Datum: inner face of the chamber's front wall, on the centre line; u across, v back.
- Closes a spray chamber from u −1,150 to 1,150 and v −3 to 970, on the edges of 3 mm stainless walls.
- Three tool quills of Ø70, at u −200, 0 and 200 and v 350, pass through it. They travel ±300 in u and ±200 in v.
- A cover sheet, u ±600, slides on top with the v travel. In mid travel it reaches from v 280 to 815; a bellows closes the space in front of it.
- A mist extractor of 28 kg stands on it at u 975, v 850: inlet Ø140, three M6 on Ø180.
- Warm spray with rust inhibitor from below.
- 20 a year.

The cover has to slide over this sheet, so it stays flat: no folded edges, no screw heads in the way. The walls carry it all round. I cut it by laser from 3 mm 304, the same as the walls that it is welded to.

The quills sweep u ±535 and v 115 to 585. An opening of 1,100 × 500 mm, centred on v 350, leaves 15 mm all round. In its foremost place the cover reaches back to v 615, still 15 mm past the opening's rear edge. The corners have a radius of 30.

The extractor gets a Ø140 hole and three M6 threads cut straight into the sheet. That is only three turns each, but its weight rests on the roof and the screws merely keep it in place.

The model, in CadQuery:

```python
"""Chamber roof."""

import cadquery as cq

STATION_R = 350
CHAMBER_U = 1150
CHAMBER_V = 970
CHAMBER_T = 3
CHAMBER_TOP = 1600
X_TRAVEL = 600
Y_TRAVEL = 400
TOOL_US = (-200, 0, 200)

EXTRACTOR = (975, 850, CHAMBER_TOP)

roof = cq.Workplane("XY", origin=(0, -CHAMBER_T, CHAMBER_TOP)).box(
    2 * CHAMBER_U, CHAMBER_V + CHAMBER_T, CHAMBER_T, centered=(True, False, False)
)

opening = (
    cq.Workplane("XY", origin=(0, STATION_R, CHAMBER_TOP))
    .rect(X_TRAVEL + 2 * TOOL_US[2] + 100, Y_TRAVEL + 100)
    .extrude(CHAMBER_T)
    .edges("|Z")
    .fillet(30)
)

extractor_holes = (
    cq.Workplane("XY", origin=EXTRACTOR)
    .circle(140 / 2)
    .polarArray(180 / 2, 0, 360, 3)
    .circle(6 / 2)
    .extrude(CHAMBER_T)
)

result = roof.cut(opening).cut(extractor_holes)
```
